- Joins a body-powered ring finger's two drive bars to a swivel on the back of the hand.
- Axes: x to the fingertip, y to the little finger, z up from the web.
- Swivel: vertical axis at x -13, y -2.2. Two flanged washers (13 mm flanges, 9 mm spigots 1.4 mm long) leave z 17 to 20 between them.
- Spread stop: a fixed 2.02 mm vertical pin, 8.2 mm from the swivel axis, 70° from x toward -y. It allows 1° toward -y and 19° toward +y.
- Upper bar: eye 3.5 mm wide at y 12, pivot at x 3.5, z 4.5, in two bushes of 4 mm outside diameter. Its stops land on a flat at x 0.5.
- Lower bar: eye 2.9 mm wide at y 13.3, on a 2.02 × 6 mm dowel at x 0, z -4.5.
- Below z 16, keep within y 7.5 to 17.
- Hard grip: 4.6 N m at the swivel, 2.8 at z 10. Sweat, soap. 150 a year.

Everything hangs from a plate above the hand, while both pivots lie down at the web. One slim spine joins them.

It is milled in one piece from pre-hardened 420 stainless and passivated. The spine is 6.4 mm wide and about 3 mm thick just above the upper fork. A hard grip puts about 2.8 N m there, which is roughly 300 MPa before any sideways load, too near the yield of soft stainless.

The plate is 3 mm thick, with a 13 mm disc round a 9 mm bore for the washer spigots. Two small horns on the disc enclose a curved notch for the stop pin. The notch is 3.2 mm wide, so a 3 mm cutter can mill it, and its length gives the 20° of spread.

The upper fork is 3.8 mm wide, and its flat floor is the landing for the bar's stops. Its cheeks have a 3.1 mm radius, leaving 1.1 mm of steel round each bush. The lower fork is 3.0 mm wide and open at front and back, so the lower bar can swing freely.

CAD program (CadQuery, mm):

```python
"""Ring bracket."""

import math
import cadquery as cq

PIVOT = 2.0
PIN_PRESS = 0.02
DOWEL = PIVOT + PIN_PRESS  # bought over size, since no reamer is smaller than the pivot holes
SIDE_PLAY = 0.05  # each side of an eye in its fork
INSIDE_WIDE = 1.6
INSIDE_TALL = 3.1
LEAD_IN = 0.2
THROUGH = 40
LOWER_PIVOT, UPPER_PIVOT = (0, -4.5), (3.5, 4.5)  # first segment: x from the lower pivot
SPREAD_IN, SPREAD_OUT = 1, 19  # toward the other finger, which lies close, and away from it
UPPER_Y, LOWER_Y, STUMP_Y = 12, 13.3, -2.2  # both bars run beside the stump
EYE_R = 2.2
SHEET = 2.5
FRAME_LOW = 13.5
FRAME_TOP = FRAME_LOW + SHEET
SWIVEL_X = -13
THRUST = 1
THRUST_SPIGOT = 9
PLATE_THICK, PLATE_R, PLATE_BACK, PLATE_WAIST = 3, 6.5, -7.5, (-11, 5.5)
PLATE_LOW = FRAME_TOP + THRUST
PLATE_TOP = PLATE_LOW + PLATE_THICK
STOP_R = 8.2
STOP_TURN = -70
STOP_NOTCH = 2 * INSIDE_WIDE
HORN_AT, HORN_R, HORN_TURN = 7.7, 1.2, 22
KNUCKLE_PIN_LONG = 8
BUSH_OUTER = 4
BUSH_PROUD = 0.1
UPPER_THICK = 3.5
CHEEK_R = 3.1
FORK_DEEP = 3
LOWER_THICK = 2.9
UPPER_GAP, LOWER_GAP = UPPER_THICK + 2 * (SIDE_PLAY + BUSH_PROUD), LOWER_THICK + 2 * SIDE_PLAY
SPINE_LAP = 0.5  # the spine reaches this far behind the inner cheek
BRACKET_IN, SPINE_IN, BRACKET_OUT = UPPER_Y - KNUCKLE_PIN_LONG / 2, UPPER_Y - UPPER_GAP / 2 - SPINE_LAP, UPPER_Y + KNUCKLE_PIN_LONG / 2
FORK_FLOOR = UPPER_PIVOT[0] - FORK_DEEP
SPINE_FRONT, SPINE_BACK, SPINE_KNEE, SPINE_HOLLOW, CHEEK_SPAN = -1, -4.5, (-1.6, 5), (1.7, -0.8), (1, 8)
UPPER_FORK_END, LOWER_FORK_END = -0.9, -2  # the centres of the forks' round ends
HEEL = (3, 4.6)


class Wrap(tuple):
    """(x, y, r): a circle that an outline wraps round; a negative r makes it a hollow."""


def outline(plane, *nodes):
    """A wire bounded counterclockwise by corners (x, y), rounded corners (x, y, r) and wrapped circles."""
    centres = [cq.Vector(n[0], n[1]) for n in nodes]
    radii = [n[2] if isinstance(n, Wrap) else 0 for n in nodes]
    ways = []
    for k in range(len(nodes)):
        run = centres[k] - centres[k - 1]
        angle = math.atan2(run.y, run.x) - math.asin((radii[k] - radii[k - 1]) / run.Length)
        ways.append(cq.Vector(math.cos(angle), math.sin(angle)))
    turns = []
    for node, centre, r, come, go in zip(nodes, centres, radii, ways, ways[1:] + ways[:1]):
        if r:
            turns.append((centre + cq.Vector(come.y, -come.x) * r, centre + cq.Vector(go.y, -go.x) * r))
        else:
            lead = (node[2] if len(node) > 2 else 0) * math.tan(come.getAngle(go) / 2)
            turns.append((centre - come * lead, centre + go * lead))
    last = turns[-1][1]
    wire = plane.moveTo(last.x, last.y)
    for start, end in turns:
        if (start - last).Length > 1e-4:
            wire = wire.lineTo(start.x, start.y)
        if (end - start).Length > 1e-4:
            wire = wire.tangentArcPoint((end.x, end.y), relative=False)
        last = end
    return wire.close()


def bore(body, plane, mouth, d, depth=None):
    """Cuts a hole with a lead-in, from its mouth against the plane's normal."""
    return body.copyWorkplane(cq.Workplane(plane, origin=mouth)).pushPoints([(0, 0)]).cskHole(d, d + 2 * LEAD_IN, 90, depth)


def block(x=(-THROUGH, 2 * THROUGH), y=(-THROUGH, THROUGH), z=(-THROUGH, THROUGH)):
    return cq.Workplane(origin=(x[0], y[0], z[0])).box(x[1] - x[0], y[1] - y[0], z[1] - z[0], centered=False)


NOTCH_TURN = STOP_TURN + (SPREAD_IN - SPREAD_OUT) / 2


def about_swivel(r, turn):
    return SWIVEL_X + r * math.cos(math.radians(turn)), STUMP_Y + r * math.sin(math.radians(turn))


def bracket_side():
    """A slim spine, which slants down the web between the fingers to the two forks."""
    return outline(cq.Workplane("XZ", origin=(0, BRACKET_OUT, 0)),
                   Wrap((*LOWER_PIVOT, EYE_R)), (*SPINE_HOLLOW, INSIDE_TALL), Wrap((*UPPER_PIVOT, CHEEK_R)),
                   (FORK_FLOOR, UPPER_PIVOT[1] + HEEL[1] + 0.5, INSIDE_TALL), (SPINE_FRONT, PLATE_LOW, INSIDE_TALL), (SPINE_FRONT, PLATE_TOP),
                   (PLATE_BACK, PLATE_TOP), (PLATE_BACK, PLATE_LOW), (SPINE_BACK, PLATE_LOW, INSIDE_TALL), (*SPINE_KNEE, 10))


def bracket_plate(low, thick):
    """The plate. The stop pin meets the ends of its notch at full spread."""
    disc, horns = Wrap((SWIVEL_X, STUMP_Y, PLATE_R)), [Wrap((*about_swivel(HORN_AT, NOTCH_TURN + way * HORN_TURN), HORN_R)) for way in (-1, 1)]
    turn = SPREAD_IN + SPREAD_OUT - math.degrees((STOP_NOTCH - DOWEL) / STOP_R)
    first, last = NOTCH_TURN - turn / 2, NOTCH_TURN + turn / 2
    inner, outer = STOP_R - STOP_NOTCH / 2, STOP_R + STOP_NOTCH / 2
    plate = outline(cq.Workplane(origin=(0, 0, low)), disc, *horns, (*about_swivel(PLATE_R + 0.3, -10), 8),
                    (SPINE_FRONT, SPINE_IN - 0.5, 1), (SPINE_FRONT, BRACKET_OUT),
                    (SPINE_BACK - 1, BRACKET_OUT, 1), (*PLATE_WAIST, INSIDE_TALL)).extrude(thick)
    notch = (
        cq.Workplane(origin=(0, 0, low))
        .moveTo(*about_swivel(outer, first))
        .threePointArc(about_swivel(outer, NOTCH_TURN), about_swivel(outer, last))
        .tangentArcPoint(about_swivel(inner, last), relative=False)
        .tangentArcPoint(about_swivel(inner, first), relative=False)
        .tangentArcPoint(about_swivel(outer, first), relative=False)
        .close()
        .extrude(thick)
    )
    return plate.cut(notch)


part = (
    bracket_side().extrude(BRACKET_OUT - BRACKET_IN)
    .cut(block(y=(0, SPINE_IN), z=(-THROUGH, CHEEK_SPAN[0])))
    .cut(block(y=(0, SPINE_IN), z=(CHEEK_SPAN[1], THROUGH)))
    .cut(block(x=(-THROUGH, SPINE_FRONT), z=(PLATE_LOW, THROUGH)))
    .union(bracket_plate(PLATE_LOW, PLATE_THICK))
    .cut(block((SPINE_BACK - THROUGH, SPINE_BACK), (0, THROUGH), (0, PLATE_LOW)).cut(bracket_plate(0, PLATE_LOW)))
)
for floor, y, end, gap, way in ((FORK_FLOOR, UPPER_Y, UPPER_FORK_END, UPPER_GAP, 1), (-THROUGH / 2, LOWER_Y, LOWER_FORK_END, LOWER_GAP, -1)):
    fork = cq.Workplane("YZ", origin=(floor, y, end + way * THROUGH / 2)).slot2D(THROUGH + gap, gap, 90).extrude(THROUGH)
    part = part.cut(fork)
part = bore(part, "XZ", (UPPER_PIVOT[0], BRACKET_IN, UPPER_PIVOT[1]), BUSH_OUTER)
part = bore(part, "ZX", (UPPER_PIVOT[0], BRACKET_OUT, UPPER_PIVOT[1]), BUSH_OUTER, depth=1)
part = bore(part, "ZX", (LOWER_PIVOT[0], BRACKET_OUT, LOWER_PIVOT[1]), PIVOT)
part = bore(part, "XY", (SWIVEL_X, STUMP_Y, PLATE_TOP), THRUST_SPIGOT)

result = part
```
